A small connector block is screwed on a milled pad on top of a motor, and the joint must keep out coolant to IP67. Please design the seal between them, 3,000 a year.

From the block's centre: its foot is 40.6 x 41.6 mm, with walls about 3.3 thick round a hollow. Four M3 screws stand at ±16 both ways, in columns 7.5 across. Their bores are open to the weather from above, so each needs sealing too. The pad is 42 x 44. A 14 mm hole, centred 5 mm ahead of the block's centre, lets two thin leads rise to the connector. Screwed down, block and pad stand 0.8 mm apart.

Coolant can come in at the rim and down the four screw bores, so rubber has to lie under the walls and all round every screw. A flat sheet does both at once. Nitrile resists coolant and oil, and a steel-rule die cuts it cheaply at this quantity.

The sheet is 1 mm thick and is pressed to 0.8, a squeeze of 20 %. It measures 41 x 42 mm, 0.2 beyond the foot on each side, so a slight misplacement still leaves the walls covered.

The opening is a round hole of 25.4, not a window that follows the walls. That clears the lead hole by 0.7 at its nearest and leaves at least 7.8 mm of rubber out to the rim, so the gasket keeps its shape while it is laid on. The screw holes are 3.4, and each column presses a closed ring of rubber about 1.8 wide round its bore.

The part in build123d (millimetres):

```python
"""Block gasket."""

from build123d import *

GASKET_T = 1
CLEAR = {2.5: 2.7, 3: 3.4, 4: 4.5, 5: 5.5, 6: 6.6, 10: 11}
BLOCK = (40, 41)
BLOCK_SCREW_AT = 16
BLOCK_EDGE = 2.5
BRAKE = dict(station=305, flange=25.4, t=2.2, holes=18.3, screw=3, thread=15.9, tpi=24, height=14.2, bore=11.6, barrel=15.9, below=6, face=3, pin=1.6, pin_h=9.5, cup=5, key=270,
             pins=[(0, 2.7), (-2.4, -1.4), (2.4, -1.4)])


def square_of(half):
    return [(half, half), (-half, half), (-half, -half), (half, -half)]


with BuildPart() as gasket:
    with BuildSketch():
        RectangleRounded(BLOCK[0] + 1, BLOCK[1] + 1, BLOCK_EDGE)
        Circle(BRAKE["flange"] / 2, mode=Mode.SUBTRACT)
        with Locations(*square_of(BLOCK_SCREW_AT)):
            Circle(CLEAR[3] / 2, mode=Mode.SUBTRACT)
    extrude(amount=GASKET_T)

result = gasket.part
```
